One person lifts a 12.5 kg robotic mower by this hand hold in its tail, so allow 275 N for a jerk. From the floor under the front axle (x forward), it fills a notch in the shell that is 224 mm wide at z = 117 and 170 mm at z = 150; ahead of it stands the chassis wall at x = −405, whose flange reaches back to x = −420 with its underside at z = 146, and which has bosses for 4.2 mm screws facing down at x = −413.5, y = ±60, z = 121. A skirt passes below with its top at z = 114, four gloved fingers must get in above it, and 30,000 are needed a year.

The chassis flange lies right over the hand, so the lift should go straight into it. The finger recess has a flat roof at z = 146 that bears on the flange from below. Over 102 mm of width, 275 N presses it with well under 1 MPa, and the two screws only hold the piece in place. That is true only while the mower is level and the fingers press on the roof. Held by its tail alone, it hangs nose down and pulls the piece backward along the flange: 275 N acts on the middle of the lip, 15 mm above the lugs. With screws alone, the lugs would pry on the bosses' edges 4.2 mm from the screws' middle and pull each screw with about 490 N. So the chassis's designer is asked for two pegs under the flange, 6 mm thick and 3 mm long, at x = −413.5, y = ±30, and the roof has a slot for each. The pegs stand 23.5 mm above the lugs and take about 175 N of the pull, which leaves each screw 50 N, and that sideways. The slots are close along x, with 0.1 mm on each side of the peg, but 7 mm long across, so that the pegs' spacing needn't match exactly.

Fingers enter through a mouth up to z = 126. Four fingers of a large hand in work gloves take about 95 mm, and the mouth is up to 6 mm narrower than the recess: one of 88 mm would leave them only 82 mm. So the recess is 102 mm wide, which makes the mouth 96 mm at its top and still clears the screw bosses.

The ceiling is 17 mm higher than the mouth under the flange, and 20 mm higher just behind the rear wall. This makes a lip to hook behind when the mower hangs; one of 6 mm could slip from the hand. At its root, 275 N bends the 3 mm lip with about 19 MPa, which glass-filled polypropylene bears. When a level mower is lifted, the fingers can also bear on the lip's lower edge, about 21 mm behind the flange, and tilt the piece about the flange's edge. Against this, the pegs take about 245 N, and each screw about 125 N sideways; until the pegs touch, the screws hold the piece by their pull, with at most about 445 N each. But so low a lip leaves only 12 mm above a skirt at z = 114, too little for fingers. The skirt's designer is therefore asked to lower its top to z = 100 over 110 mm of width, which gives them 26 mm; the hand hold can't be used without this.

Glass-filled polypropylene keeps the 3 mm walls stiff under the hand. The piece leaves a gap to the notch of 0.8 mm above and about 1.3 mm at the sides. Each screw lug is 4 mm thick and sits between the recess's wall and a gusset. The piece is open below, and the mouth's sides lean by about 11°, so a two-part mould forms it without slides.

CAD program (CadQuery, mm):

```python
"""Grip. Black hand hold in the tail. The fingers go in from behind, over the skirt, and hook behind a lip; the recess's roof bears on the tub's flange."""

import math
import cadquery as cq


def lean(degrees):
    return math.tan(math.radians(degrees))


def both(points):
    """Points (x, y, ...) and their mirror images across the middle plane."""
    return [(p[0], side * p[1], *p[2:]) for p in points for side in (1, -1)]


WALL = 3
COVE = WALL / 2  # the radius in hidden corners between walls
HEM_Z = 117
GRIP_W, GRIP_TOP_W, GRIP_Z = 224, 170, 150
HOLD_W, HOLD_X, HOLD_LIP_Z = 102, -408.5, 126  # the recess for the fingers
RIM_Z = 150
FLANGE_T = 4
TAIL_X = -413.5
TAB_T = 4
GRIP_SCREWS, GRIP_TAB_Z = both([(TAIL_X, 60)]), HEM_Z + TAB_T
GRIP_PEGS, PEG_D = both([(TAIL_X, 30)]), 6  # under the flange; they take the pull of a mower that hangs by its tail


def rim(x0, x1, y0, y1, r, z, grow=0):
    """A rectangle with round corners at height z, grown all round."""
    corners = [(x1 + grow, y0 - grow, z), (x1 + grow, y1 + grow, z), (x0 - grow, y1 + grow, z), (x0 - grow, y0 - grow, z)]
    return rounded(corners, [max(r + grow, 0.2) if r else 0] * 4)


def pad(x0, x1, y0, y1, z0, z1, r=0, draft=1.0, grow=0):
    """A block that has this outline at z0 and narrows toward z1 by its draft."""
    return stack(rim(x0, x1, y0, y1, r, z0, grow), rim(x0, x1, y0, y1, r, z1, grow - abs(z1 - z0) * lean(draft)))


def rounded(corners, radii):
    """A flat outline through corners (x, y, z), each rounded by its radius."""
    points = [cq.Vector(*c) for c in corners]
    turns = []
    for k, (p, r) in enumerate(zip(points, radii)):
        back, ahead = (points[k - 1] - p).normalized(), (points[(k + 1) % len(points)] - p).normalized()
        half = back.getAngle(ahead) / 2
        turns.append((p + back * (r / math.tan(half)), p + (back + ahead).normalized() * (r / math.sin(half) - r), p + ahead * (r / math.tan(half))))
    edges = []
    for (a, m, b), r, following in zip(turns, radii, turns[1:] + turns[:1]):
        if r:
            edges.append(cq.Edge.makeThreePointArc(a, m, b))
        edges.append(cq.Edge.makeLine(b, following[0]))
    return cq.Wire.assembleEdges(edges)


def grown(plan, by):
    """The corners (x, y) of an anticlockwise outline, with every side moved outward."""
    points = [cq.Vector(p[0], p[1], 0) for p in plan]
    normals = [(q - p).normalized().cross(cq.Vector(0, 0, 1)) for p, q in zip(points, points[1:] + points[:1])]
    return [(p + (m + n) * (by / (1 + m.dot(n)))).toTuple()[:2] for p, m, n in zip(points, normals[-1:] + normals, normals)]


def level(plan, z, grow=0, least=0.3):
    """An outline of corners (x, y, radius) at height z, grown all round; no radius shrinks below the least."""
    return rounded([(x, y, z) for x, y in grown(plan, grow)], [max(p[2] + grow, least) if p[2] else 0 for p in plan])


def whole(half):
    """An anticlockwise outline from its left half, which is listed from front to back."""
    return [*half, *((p[0], -p[1], *p[2:]) for p in half[::-1] if p[1])]


def stack(*outlines):
    return cq.Workplane(obj=cq.Solid.makeLoft(list(outlines), True))


def inside_corners(solid):
    """The edges along which two faces meet in a sharp hollow corner."""
    corners = []
    for edge in solid.Edges():
        faces = edge.ancestors(solid, "Face").Faces()
        if len(faces) != 2:
            continue
        middle = edge.positionAt(0.5)
        m, n = (face.normalAt(middle) for face in faces)
        # in a hollow corner, a step out of one face and into the other ends in material
        if m.cross(n).Length > 0.6 and solid.isInside(middle + (m - n) * 0.05):
            corners.append(edge)
    return corners


def plan(half, back):
    return whole([(-423, half, 0), (-431 - back, half, 3), (-449 + back / 2, 0, 380)])


low, high, half, roof = plan(GRIP_W / 2 - 2.5, 0), plan(GRIP_TOP_W / 2 - 1, 3), HOLD_W / 2, RIM_Z - FLANGE_T
high = [(x - 0.6 * (x == -423), y, r) for x, y, r in high]

recess = pad(-430, HOLD_X, -half, half, HEM_Z, roof, 1.5, 0.6, WALL).faces(">Z").edges().fillet(WALL + 0.8)
grip = stack(level(low, HEM_Z), level(high, GRIP_Z - 0.8)).union(recess)

hollow = stack(level(low, HEM_Z - 0.1, -WALL, COVE), level(high, GRIP_Z - 0.8 - WALL, -WALL, COVE))
for side in (1, -1):
    hollow = hollow.cut(pad(-450, -420, *sorted((side * half, side * (half + 2.4))), HEM_Z - 1, GRIP_Z, 0, -0.6))
grip = grip.cut(hollow)
grip = grip.cut(pad(-432, HOLD_X, -half, half, HEM_Z - 1, roof - WALL, 0, 0.6))

# two lugs, each between the recess's wall and a gusset
for _, y in GRIP_SCREWS:
    grip = grip.union(pad(-425, TAIL_X + 7, *sorted((math.copysign(half + 0.7, y), y + math.copysign(11, y))), HEM_Z, GRIP_TAB_Z, 1))
grip = grip.newObject(inside_corners(grip.solids().val())).fillet(1.3)

mouth = rounded([(-450, -half + 1, HEM_Z - 1), (-450, half - 1, HEM_Z - 1), (-450, half - 3, HOLD_LIP_Z), (-450, 3 - half, HOLD_LIP_Z)], [0, 0, 5, 5])
grip = grip.cut(cq.Workplane(obj=cq.Solid.extrudeLinear(mouth, [], cq.Vector(17, 0, 0))))

slope = cq.Plane(origin=(TAIL_X + 5, 0, GRIP_TAB_Z + 1), xDir=(0, 1, 0), normal=(1.3, 0, 1))
above = cq.Workplane(slope).rect(300, 300).extrude(100)
for _, y in both([(0, GRIP_SCREWS[0][1] + 8)]):
    gusset = pad(TAIL_X - 11.5, TAIL_X + 5, y - 1.05, y + 1.05, GRIP_TAB_Z - 1, GRIP_Z, 0, 0.6)
    grip = grip.union(gusset.cut(above))

grip = grip.cut(cq.Workplane("XY", origin=(0, 0, HEM_Z - 1)).pushPoints(GRIP_SCREWS).circle(4.6 / 2).extrude(6))

# slots for the pegs: close along x, longer across
for x, y in GRIP_PEGS:
    grip = grip.cut(pad(x - PEG_D / 2 - 0.1, x + PEG_D / 2 + 0.1, y - PEG_D / 2 - 0.5, y + PEG_D / 2 + 0.5, roof - WALL - 1, roof + 1, 2, 0))

result = grip
```
